A rotary encoder is belt-driven from a cart's wheel and needs a mount that also tensions the belt. Datum: middle of the wheel's axle; x outward, y across, z up, in mm.

- Encoder axis at x 38.8, z 36.1, parallel to y. Its face lies at y 20, its body (39 diameter, 35 long) beyond. A 20 pilot, 5 long, and the shaft point toward the belt at y 0. Three M3 threads, 5 deep, on a 30 circle at 90, 210 and 330 degrees.
- Pulley on the shaft: 24.5 diameter up to y 4.5, then a 16 hub to y 11.5.
- Shelf below: top at z 14, ending at x 46, y 20. Groove from y 15.4 to 18.6, 1.8 deep, outer flank at 45 degrees. A 3.4 wide slot along y 9.6, centres x 21.5 to 32, is open from below.
- Adjustment 1.5 each way along x, staying square.
- Knock: 50 N downward anywhere on the encoder.
- One a year.

Squareness comes from the shelf's groove. A tongue 27 mm long and 1.5 mm deep slides in it with 0.1 mm of play each side, so the belt can be tightened without twisting the encoder. Two M3 heat-set inserts in a 7 mm high foot take the screws from below, and the foot's top stays under the pulley's flange.

The plate is 4.5 mm thick. The 5 mm pilot then fills its 20.2 mm hole, and M3 × 8 screws reach 3.5 mm into the encoder's 5 mm threads.

A 50 N knock on the encoder's far end bends the plate with 50 × 35 = 1,750 N mm. At the lower screws about 16 mm of width remains, which gives 32 MPa even without help from the encoder's face. PETG stands roughly 45 MPa along its layers, so the piece is printed solid, lying on the face that takes the encoder.

CAD program (build123d, mm):

```python
"""Encoder mount."""

import math
from build123d import *

M3_CLEAR = 3.4
M3_INSERT = 4
LEAD_IN = 0.4
SADDLE = [(-19.5, 23.2, 35.5, 6), (-13, 22.5, 35.3, 6), (-6.5, 21.8, 34.1, 5.5), (2, 21, 30.2, 5), (8, 20.3, 26.3, 4), (14, 19.7, 23.6, 3)]  # z, half length, half width, corner
SADDLE_TOP = SADDLE[-1][0]
SHELF_END = 46
MOUNT_SCREWS = [(23, 9.6), (30.5, 9.6)]
GUIDE = (15.5, 18.5, 1.5)  # a mount's tongue, which keeps it square on the shelf: y from, y to, depth
ENCODER_CENTRES, ENCODER_ANGLE = 53, 43
ENCODER_FACE_Y = 20
ENCODER_PILOT = (20, 5)
ENCODER_RING = 30
ENCODER_SCREWS = (90, 210, 330)
ENCODER_PLATE = 4.5
MOUNT_R = 19
MOUNT_FOOT = (19, 34.5, 5, 7)  # x from, x to, y from, height


def polar(radius, angle):
    return radius * math.cos(math.radians(angle)), radius * math.sin(math.radians(angle))


ENCODER_MIDDLE = polar(ENCODER_CENTRES, ENCODER_ANGLE)


def block(x0, x1, y0, y1, z0, z1, mode=Mode.ADD):
    with Locations(((x0 + x1) / 2, (y0 + y1) / 2, (z0 + z1) / 2)):
        Box(x1 - x0, y1 - y0, z1 - z0, mode=mode)


def rod(d, z0, z1, mode=Mode.ADD):
    with Locations((0, 0, (z0 + z1) / 2)):
        Cylinder(d / 2, z1 - z0, mode=mode)


def bore(d, z0, z1, lead=(0, 0)):
    """A hole along z, with a lead-in chamfer at its lower and upper mouth."""
    rod(d, z0, z1, Mode.SUBTRACT)
    if lead[0]:
        with Locations((0, 0, z0 + lead[0] / 2)):
            Cone(d / 2 + lead[0], d / 2, lead[0], mode=Mode.SUBTRACT)
    if lead[1]:
        with Locations((0, 0, z1 - lead[1] / 2)):
            Cone(d / 2, d / 2 + lead[1], lead[1], mode=Mode.SUBTRACT)


FACING = Rot(90, 0, 0)  # z along -y, y up


def guide_section(x, play=0):
    """A mount's tongue, or with play the shelf's groove for it; one flank slopes, to print clean."""
    y0, y1, depth = GUIDE[0] - play, GUIDE[1] + play, GUIDE[2] + 3 * play
    with BuildSketch(Plane.YZ.offset(x)) as guide:
        Polygon((y0, SADDLE_TOP), (y0, SADDLE_TOP - depth), (y1 - depth, SADDLE_TOP - depth), (y1, SADDLE_TOP), align=None)
    return guide.sketch


def mount_foot(face_y):
    """The foot on which a mount slides along the shelf, with two inserts."""
    left, right, inner, height = MOUNT_FOOT
    block(left, right, inner, face_y, SADDLE_TOP, SADDLE_TOP + height)
    with Locations(*MOUNT_SCREWS):
        bore(M3_INSERT, SADDLE_TOP, SADDLE_TOP + height)


def mount_outline(middle, face_y):
    x, z = middle
    with BuildSketch(Plane.XZ.offset(-face_y)) as outline:
        with Locations(middle):
            Circle(MOUNT_R)
        Polygon((x - MOUNT_R, z), (MOUNT_FOOT[0], SADDLE_TOP), (SHELF_END, SADDLE_TOP), (SHELF_END, z), align=None)
    return outline.sketch


with BuildPart() as mount:
    extrude(mount_outline(ENCODER_MIDDLE, ENCODER_FACE_Y), ENCODER_PLATE, dir=(0, -1, 0))
    mount_foot(ENCODER_FACE_Y)
    extrude(guide_section(SHELF_END), SHELF_END - MOUNT_FOOT[0], dir=(-1, 0, 0))
    with Locations(Pos(ENCODER_MIDDLE[0], ENCODER_FACE_Y, ENCODER_MIDDLE[1]) * FACING):
        bore(ENCODER_PILOT[0] + 0.2, 0, ENCODER_PLATE, (LEAD_IN, 0))
        with Locations(*[polar(ENCODER_RING / 2, a) for a in ENCODER_SCREWS]):
            bore(M3_CLEAR, 0, ENCODER_PLATE)

result = mount.part
```
